A glow discharge cleans samples in a vacuum chamber. Its electrode is a 3 mm Kovar pin at 3 kV, which has to be insulated on its way through the earthed baseplate. Heights are from the plate's top, with air below the plate.

The pin runs from -54 to 145. A cap 7.5 across sits on it with its foot at 141. At the bottom it needs 10 mm bare for a plug contact.

Around it is a Kovar gland, with an 8.5 bore from -24 to 15 and an end face 15.4 across at 15. Its lower end, -28 to -24, is a thin lip with an 8.1 bore; the vacuum seal is made there, and again at the pin. Rubber seals are ruled out. From 6 to 135 an earthed steel tube, 15.46 inside, surrounds everything.

The part meets plasma and metal vapour at 1e-6 to 0.1 mbar. Two per machine, 200 a year.

Without rubber, the seals have to be brazed, and plastics would not survive the furnace. Alumina does, it bears the plasma, and it expands nearly like Kovar. The blank is pressed and fired. The outside is then ground: the shank because the braze needs an even gap of 0.05 mm in the lip, and the body because firing leaves about 1% on its 15 mm and a bow of some 0.3 mm, too much for the 0.23 mm round it in the tube. The pin's seal needs the same 0.05 mm, so the lowest 4 mm of the bore are ground to 3.1 mm as well. The ceramic is metallised at both joints.

The shank is 8 mm thick and runs from -44 to 15. The rest of the gland clears it by 0.25 mm, so only the thin lip grips it, which can give as the joint cools. Its wall over the 3.1 mm bore is 2.45 mm, so it sees 3 / 2.45 = 1.2 kV/mm on average and 3 / (1.55 ln(4 / 1.55)) = 2.0 kV/mm at the bore, which is low for alumina.

Above the gland the body widens to 15 mm and nearly fills the earthed tube. It ends 6 mm above that. If it were 15 mm thick right up to the top, the surface path to the cap would be 6 + 3.75 = 9.8 mm, and that only while it is clean: metal vapour coats all of it, and the film would bring 3 kV to within 0.23 mm of the tube's mouth, 13 kV/mm, where it can arc over. So the body steps down to 11 mm from 125 upward, which leaves a gap of 2.2 mm, 10 mm deep, whose lower end the tube shades from the vapour. The film ends inside that gap, where it sees 3 / 2.23 = 1.3 kV/mm across to the tube. The surface path from the 15 mm body to the cap is 2 + 16 + 1.75 = 19.8 mm, and its shaded part stays clean. In the air below, the path from lip to pin is 16 + 2.5 = 18.5 mm.

The part in build123d (millimetres):

```python
"""Glow insulator."""

from build123d import *

SMALL_TOP = 15
GLOW_TOP = 141
CERAMIC_END = -44
PIN_D = 3
TIP_D, TIP_Z = 11, 125  # the slimmer end leaves a gap in the earthed tube, shaded from metal vapour


def profile(plane, points, radii=()):
    with BuildSketch(plane) as sketch:
        Polygon(*points, align=None)
        for point, r in zip(points, radii):
            if r:
                fillet(sketch.vertices().sort_by_distance((*point, 0))[0], r)
    return sketch.sketch


def turned(points, radii=(), mode=Mode.ADD):
    """Revolves a closed (r, z) profile about z."""
    revolve(profile(Plane.XZ, points, radii), Axis.Z, mode=mode)


def stepped(z0, *steps, bore=0, mode=Mode.ADD):
    """A shaft that rises from z0 in steps of (diameter, z at its top)."""
    points = [(bore / 2, z0)]
    for d, top in steps:
        points += [(d / 2, points[-1][1]), (d / 2, top)]
    turned([*points, (bore / 2, points[-1][1])], mode=mode)


shank = 8
d = 15
top = GLOW_TOP
shank = shank

with BuildPart() as piece:
    stepped(CERAMIC_END, (shank, SMALL_TOP), (d, TIP_Z), (TIP_D, top), bore=PIN_D + 0.1)

result = piece.part
```
